- An anti-crush bar hangs under each end of a lifting deck. If the deck comes down on someone, the bar must rise 6 mm and trip a switch, then drop back by its own weight.
- This part carries the bar at one of its two suspension points: 480 a year.
- Above: a fixed M8 bolt with a spacer 14 mm in diameter and 5.6 mm long, between a flat tab and a 24 mm washer. The bolt is the datum.
- Below: the bar, 25 mm square, its centre 88 mm under the bolt, its inner face against this part's outer face.
- Load: half of a 2 kg bar, and knocks from branches.
- Mud and rain must not jam it.

The bar needs a short, guided vertical stroke, and a slot over the fixed spacer gives it without a spring or slide. I use a flat strap of 5 mm S235, laser-cut, welded to the bar's face and zinc-plated with it.

The slot is 14.8 mm wide and 20.3 mm high. On the 14 mm spacer that gives 0.8 mm of side play and, with the drain below it, 6.5 mm of rise. The strap is 0.6 mm thinner than the spacer is long, so the tightened bolt can't pinch it.

A slot alone would miss the need about mud. Grit that gets past the spacer would stay in its closed lower end: the tab shuts it behind, and the washer leaves only 1.3 mm open in front. Packed there, it could keep the bar from rising and tripping the switch. So a drain 10 mm wide runs from the slot's lower end down to 30 mm below the bolt, where it is open in front below the washer. The spacer still stops on the drain's shoulders.

The head is 34 mm wide and leaves at least 9 mm of steel on each side of the slot and the drain. From there the strap tapers to 18 mm at the bar. It ends 96 mm below the bolt and overlaps the bar's face by about 20 mm for the weld.

CAD program (FreeCAD, mm):

```python
"""Guard hanger."""

import math
import FreeCAD as App
import Part
from FreeCAD import Vector

TAB_BOLT_Z = -172
GUARD_BAR_Z = -260
HANGER_T = 5
HANGER_SPACER = (14, 8.5, 5.6)
GUARD_BAR_LIFT = 6
HANGER_DRAIN = (10, 30)  # width, and depth below the bolt


def lug(centre, radius, *corners):
    """A plate with a round end about centre; its other corners run anticlockwise."""
    def tangent(corner, side):
        reach = corner - centre
        return math.atan2(reach.y, reach.x) + side * math.acos(radius / reach.Length)
    start, end = tangent(corners[-1], 1), tangent(corners[0], -1)
    if end < start:
        end += 2 * math.pi
    arc = Part.ArcOfCircle(Part.Circle(centre, Vector(0, 0, 1), radius), start, end)
    sides = Part.makePolygon([arc.EndPoint, *corners, arc.StartPoint])
    return Part.Face(Part.Wire([arc.toShape(), *sides.Edges]))


def slot(middle, spacing, width):
    """An upright slot about (0, middle), with spacing between the centres of its ends."""
    r = width / 2
    low, high = middle - spacing / 2, middle + spacing / 2
    return Part.Face(Part.Wire([
        Part.LineSegment(Vector(r, low, 0), Vector(r, high, 0)).toShape(),
        Part.Arc(Vector(r, high, 0), Vector(0, high + r, 0), Vector(-r, high, 0)).toShape(),
        Part.LineSegment(Vector(-r, high, 0), Vector(-r, low, 0)).toShape(),
        Part.Arc(Vector(-r, low, 0), Vector(0, low - r, 0), Vector(r, low, 0)).toShape(),
    ]))


def make_guard_hanger():
    """Its slot lets the bar rise against the limit switch."""
    drop = GUARD_BAR_Z - TAB_BOLT_Z - 8
    through = Vector(0, 0, HANGER_T)
    strap = lug(Vector(0, 0, 0), 17, Vector(-9, drop, 0), Vector(9, drop, 0)).extrude(through)
    strap = strap.cut(slot(-GUARD_BAR_LIFT / 2, GUARD_BAR_LIFT - 0.5, HANGER_SPACER[0] + 0.8).extrude(through))
    # lets grit out below the washer; the spacer stops on its shoulders
    strap = strap.cut(slot(-HANGER_DRAIN[1] / 2, HANGER_DRAIN[1] - HANGER_DRAIN[0], HANGER_DRAIN[0]).extrude(through))
    strap = strap.removeSplitter()
    # stand the strap up, centred on the XZ plane
    strap.translate(Vector(0, 0, -HANGER_T / 2))
    return strap.rotated(Vector(0, 0, 0), Vector(1, 0, 0), 90)


result = make_guard_hanger()
Part.show(result)
```
